Drives the tilt of a drone's nose camera, and is the camera's left bearing as well. x is measured along the tilt axis from the camera's middle, in mm.
- Camera housing: a collar face at x 11.25. Inside it, down to x 7.9, is a diamond seat 4.6 x 3.6 that closes from two halves, front and rear. With the camera level its long diagonal is upright, along their parting.
- Bearing: 5.6 bore, from x 11.5 to 12.4.
- Drive wheel: 38 teeth, module 0.5, 20 degrees, its teeth from x 12.95 to 14.3, its axis 17.5 away toward the tail and 4 degrees below level. It slides in sideways from outside after this gear is in place. Its outer face has two dots, one of which points at this gear when the servo is centred.
- A fixed rib stands at x 14.8.
- The inside of the drone's nose slants past the teeth at about 45 degrees: it is about 10 ahead of the tilt axis at x 13.3, and 9 at x 14.3.
- The camera turns 180 degrees for 152 of the wheel, and must be set level by eye at assembly.
- Torque: 7 mN·m, 20 at peak. A knock on the camera puts 15 N on the bearing.
- It runs dry. 50,000 a year.

It has to slide, mesh and locate in one piece, dry, so it is moulded acetal.

The ratio gives 38 × 152 / 180 = 32 teeth, which also fits the 17.5 mm between the axes. At peak a tooth carries 20 / 8 = 2.5 N, about 10 MPa on a face 1.35 mm wide. The teeth are 0.08 mm thin, so that they never bind.

Behind them is a journal 5.4 mm across and 1.7 mm long. Under 15 N it bears at about 3 MPa. Then comes a diamond peg, 0.04 mm larger than its seat each way, so that the closing halves grip it without play. A diamond goes in only two ways, half a turn apart, and with 32 teeth both put a tooth in the same place.

The outer face has two dots, half a turn apart. Whichever way the peg went in, one of them marks the tooth that meets the wheel when the camera is level. A 0.5 mm chamfer on that side leads the wheel in. The middle is cored about 2 mm deep from that face, to thin the plastic there.

The part in CadQuery (millimetres):

```python
"""Tilt gear. z here is the brief's x less 12.95, so z = 0 is the inner face of the teeth; x points down and y to the drone's tail."""

import math
import cadquery as cq

SIDES = (1, -1)
CAMERA_FRONT = ((0, 22, 20.6, 2.6), (-3.2, 21.85, 20.4, 2.6), (-7.2, 19.6, 13.6, 2.6))
JOURNAL_D = 5.4
PEG, PEG_X = (2.3, 1.8), 8  # half diagonals of the gear's peg, along the parting and across it
COLLAR_T = 0.25
PEG_GRIP = 0.02
MODULE = 0.5
GEAR_TEETH = 32
BACKLASH = 0.08
GEAR_X = 12.95
GEAR_W = 1.35
GEAR_LEAD = 0.5  # chamfer of the tilt gear's teeth, which leads the wheel into mesh and clears the nose
GEAR_FACE_R = MODULE * (GEAR_TEETH + 2) / 2 - GEAR_LEAD
SERVO_DROP = 4


def slope(degrees):
    return math.tan(math.radians(degrees))


def polar(r, angle):
    return r * math.cos(math.radians(angle)), r * math.sin(math.radians(angle))


def cored_hole(root, tip, d, draft=0.5):
    """Cored hole along z, d across at the tip and drafted toward the root above it."""
    depth = root - tip
    return cq.Solid.makeCone(d / 2, d / 2 + depth * slope(draft), depth, pnt=cq.Vector(0, 0, tip))


def peg_section(grip=0):
    """A diamond, so that the gear fits only with its teeth in time."""
    along, across = (half + grip for half in PEG)
    return [(along, 0), (0, across), (-along, 0), (0, -across)]


def involute(teeth, first):
    """Outline of a spur gear, 20 degrees, with a tooth at that angle."""
    pitch = MODULE * teeth / 2
    base, root, tip = pitch * math.cos(math.radians(20)), pitch - 1.25 * MODULE, pitch + MODULE

    def unwound(r):
        a = math.acos(min(base / r, 1))
        return math.tan(a) - a

    def half(r):
        return math.degrees((math.pi * MODULE / 2 - BACKLASH) / (2 * pitch) + unwound(pitch) - unwound(r))

    outline = cq.Workplane("XY").moveTo(*polar(root, first - half(root)))
    for k in range(teeth):
        at = first + 360 * k / teeth
        if k:
            outline = outline.lineTo(*polar(root, at - half(root)))
        outline = (
            outline.threePointArc(polar(pitch, at - half(pitch)), polar(tip, at - half(tip)))
            .lineTo(*polar(tip, at + half(tip)))
            .threePointArc(polar(pitch, at + half(pitch)), polar(root, at + half(root)))
        )
    return outline.close()


def timing_marks(teeth, angle):
    """Two dots on a gear's face; one meets the other gear's when the camera is level and the servo centred."""
    return (
        cq.Workplane("XY", origin=(0, 0, GEAR_W))
        .pushPoints([polar(s * (MODULE * teeth / 2 - 1.8), angle) for s in SIDES])
        .circle(0.5)
        .extrude(-0.25)
    )


def make_tilt_gear():
    journal = GEAR_X - CAMERA_FRONT[0][1] / 2 - COLLAR_T
    gear = (
        involute(GEAR_TEETH, 90 - SERVO_DROP)
        .extrude(GEAR_W)
        .intersect(cq.Workplane(obj=cq.Solid.makeCone(GEAR_FACE_R + GEAR_W, GEAR_FACE_R, GEAR_W)))
    )
    gear = gear.union(cq.Workplane("XY").circle(JOURNAL_D / 2).extrude(-journal))
    peg = (
        cq.Workplane("XY", origin=(0, 0, -journal))
        .polyline(peg_section(PEG_GRIP))
        .close()
        .extrude(-(GEAR_X - PEG_X - journal - 0.3))
    )
    return (
        gear.union(peg)
        .faces("<Z")
        .chamfer(0.3)
        .cut(cq.Workplane(obj=cored_hole(GEAR_W + 1, -0.6, JOURNAL_D - 2.6, 2)))
        .cut(timing_marks(GEAR_TEETH, 90 - SERVO_DROP))
    )


result = make_tilt_gear()
```
